Each of two turnover tables in a welding cell stands on a rectangular welded floor frame. This part is the frame's long side.

- 800 a year, two in each frame.
- The frame measures 1,700 x 580 mm outside. Its underside rests on three cross skids, 80 mm above the floor: one in the middle, and one centred 810 mm to either side. Its top is 170 mm above the floor.
- At each corner it meets a short side of equal height at a right angle. No open end may remain to collect dust.
- Deck plates that carry the table's columns are welded to its inner face. They need at least 480 mm between the long sides.
- Each column stands 715 mm from the middle and puts up to 4 kN on one rail.

The height is given: 170 − 80 = 90 mm. Up to 50 mm of width is free, and the 40 x 90 x 4 hollow section in S235 uses 40 of it, which leaves 500 mm between the rails.

The load is small for this tube. It acts 95 mm from the outer skid on an 810 mm span, so the moment is 4,000 x 95 x 715 / 810 = 335 N m. With a section modulus of about 20,000 mm³ that is 17 MPa. The reserve goes into stiffness, which keeps the table's two ends in line.

Both ends are sawn at 45°, so the outer side is 1,700 mm long and the inner one 1,620 mm. The mitre joins the short sides wall to wall and closes both ends of the rail without caps. The rail has no holes: everything else is welded to its faces.

CAD program (build123d, mm):

```python
"""Frame rail, from its middle: z runs along it, y is up in the frame, and +x is its outer side."""

import math
from functools import cache
from build123d import *

DRAFT = 1.2
PITCH = {3: 0.5, 4: 0.7, 5: 0.8, 6: 1, 8: 1.25, 10: 1.5, 12: 1.75, 16: 2}
X = Vector(1, 0, 0)
Y = Vector(0, 1, 0)
SIDES = (-1, 1)


def plane(origin, way):
    """The plane at origin that looks along way; its x is the product's x where it can be, else y."""
    way = Vector(way).normalized()
    return Plane(origin, x_dir=Y if abs(way.X) > 0.99 else X - way * way.X, z_dir=way)


def contour(circles, inset=0.0):
    """The outline that runs anticlockwise round circles (u, v, r), as a belt does; a negative r is a hollow bend."""
    circles = [(u, v, r - inset) for u, v, r in circles]
    ways = [math.atan2(b[1] - a[1], b[0] - a[0]) - math.asin((b[2] - a[2]) / math.dist(a[:2], b[:2])) for a, b in zip(circles, circles[1:] + circles[:1])]
    touch = lambda c, way: (c[0] + c[2] * math.sin(way), c[1] - c[2] * math.cos(way))
    edges = []
    for k, c in enumerate(circles):
        turn = (ways[k] - ways[k - 1]) % math.tau - math.tau * (c[2] < 0)
        if c[2]:
            edges.append(Edge.make_three_point_arc(touch(c, ways[k - 1]), touch(c, ways[k - 1] + turn / 2), touch(c, ways[k])))
        edges.append(Edge.make_line(touch(c, ways[k]), touch(circles[(k + 1) % len(circles)], ways[k])))
    return Wire(edges)


def corners(u0, u1, v0, v1, r):
    """The circles of a rounded rectangle."""
    return [(u0 + r, v0 + r, r), (u1 - r, v0 + r, r), (u1 - r, v1 - r, r), (u0 + r, v1 - r, r)]


def slab(circles, low, high, parting=None, edge=(0, 0), inset=0.0, on=Plane.XZ):
    """A contour, or one circle, from low to high along on's normal (y, for Plane.XZ), drafted away from its parting and rounded at its two ends."""
    sign = -1 if on == Plane.XZ else 1
    levels = [low, high] if parting is None or not low < parting < high else [low, parting, high]
    wires = []
    for level in levels:
        less = inset + (0 if parting is None else abs(level - parting) * math.tan(math.radians(DRAFT)))
        wire = contour(circles, less) if len(circles) > 1 else Wire.make_circle(circles[0][2] - less).moved(Pos(*circles[0][:2]))
        wires.append(wire.moved(on.offset(sign * level).location))
    solid = Solid.make_loft(wires, ruled=True)
    for radius, end in zip(edge, (0, -1)):
        if radius:
            solid = solid.fillet(radius, solid.faces().sort_by(Axis(on.origin, on.z_dir * sign))[end].edges())
    return solid


def spun(profile, on=Plane.XY):
    """A closed profile of (r, z) or (r, z, corner radius), revolved about on's normal."""
    face = Face(Wire.make_polygon([(p[0], 0, p[1]) for p in profile]))
    for p in profile:
        if len(p) > 2:
            face = face.fillet_2d(p[2], [face.vertices().sort_by_distance((p[0], 0, p[1]))[0]])
    return Solid.revolve(face, 360, Axis.Z).moved(on.location)


LEAD_IN, SINK = 0.5, 2.85
RING_LEAD, RING_LEAD_ANGLE = 1, 20  # ISO 3601-2: the mouth is wider than the free ring


def cutter(cut):
    """What a feature takes away, under the plane z = 0, or over it for a face."""
    if cut.kind == "face":
        return Solid.make_box(*cut.size, cut.depth).moved(Pos(-cut.size[0] / 2, -cut.size[1] / 2))
    if cut.kind == "pocket":
        u, v, r = cut.size
        return slab(corners(-u / 2, u / 2, -v / 2, v / 2, r), -cut.depth, 0, on=Plane.XY)
    if cut.kind == "keyseat":
        u, v = cut.size
        return slab([(0, side * (v - u) / 2, u / 2) for side in SIDES], -cut.depth, 0, on=Plane.XY)
    r, floor = cut.size / 2, -cut.depth
    bevel = {"seat": LEAD_IN, "sink": SINK}.get(cut.kind)
    mouth = [(r + bevel, 0), (r, -bevel)] if bevel else [(r, 0)]
    if cut.kind == "gland":
        mouth = [(r + RING_LEAD * math.tan(math.radians(RING_LEAD_ANGLE)), 0), (r, -RING_LEAD)]
    if cut.kind == "tap" and not cut.through:
        core, end = r - PITCH[cut.size] / 2, floor - 3 * PITCH[cut.size]
        return spun([(0, 0), *mouth, (r, floor), (core, floor), (core, end), (0, end)])
    return spun([(0, 0), *mouth, (r, floor), (0, floor)])


def machine(cuts):
    """Takes the features off the part that is being built, in the order given."""
    for cut in cuts.values():
        tool = cutter(cut)
        add([tool.moved(plane(spot, cut.way).location) for spot in cut.spots], mode=Mode.SUBTRACT, clean=False)


def box_tube(tube, length, cuts={}, mitred=False):
    """Hollow section (w, h, wall, corner) about z; if mitred, the side at +x is the long one."""
    w, h, wall, corner = tube
    with BuildPart() as piece:
        with BuildSketch():
            RectangleRounded(w, h, corner)
            RectangleRounded(w - 2 * wall, h - 2 * wall, corner - wall, mode=Mode.SUBTRACT)
        extrude(amount=length / 2, both=True)
        for side in SIDES * mitred:
            split(bisect_by=Plane((0, 0, side * (length - w) / 2), z_dir=(1, 0, -side)))
        machine(cuts)
    return piece.part


FRAME_L = 1700
RAIL = (40, 90, 4, 6)


@cache
def make_frame_rail():
    return box_tube(RAIL, FRAME_L, mitred=True)


result = make_frame_rail()
```
